We need the hoop that holds a head on a 20 in bass drum, one at each end, so 20,000 a year. It presses on the head's ring, which is 507.4 mm inside and 518 mm outside. Eight tuning rods, 5.5 mm thick, stand evenly on a 533 mm circle outside the hoop. Each pulls a hook over the hoop's outer end with about 300 N. At the bottom, a pedal clamp pinches the hoop between its inner and outer faces through a pad with a 17 mm round face, with up to 1.7 kN. The clamp needs at least 25 mm of width to hold. The hoop is in full view, gets knocked in transport, and must stay round.

The pedal needs something thick to bite on, and the pull between hooks needs depth along the drum. A plain rectangular ring gives both. I laminate it from maple plies round a form, so the grain follows the circle, and lacquer it.

- Inside diameter is 509 mm, so the hoop overlaps the head's ring by 4.5 mm, 3 mm of it flat.
- Thickness is 8.5 mm. The outside is then 526 mm, which leaves 0.75 mm to the rods.
- Width is 38 mm. Between hooks, about 203 mm apart, 300 N gives some 5 Nm. The section modulus is 8.5 × 38² / 6 = 2,046 mm³, so the wood sees only 2.5 MPa.
- The clamp's 1.7 kN on a 17 mm face is 7.5 MPa across the grain.

All four edges are rounded to 1.5 mm.

The part in OpenSCAD (millimetres):

```openscad
// Bass hoop.

$fn = 96;

BASS_D = 505;
HOOP_GAP = 2;
WOOD_W = 38;
WOOD_T = 8.5;
EDGE_R = 1.5;

r = BASS_D / 2 + HOOP_GAP;

rotate_extrude($fn = 360)
    offset(r = EDGE_R)
        offset(delta = -EDGE_R)
            translate([r, 0])
                square([WOOD_T, WOOD_W]);
```
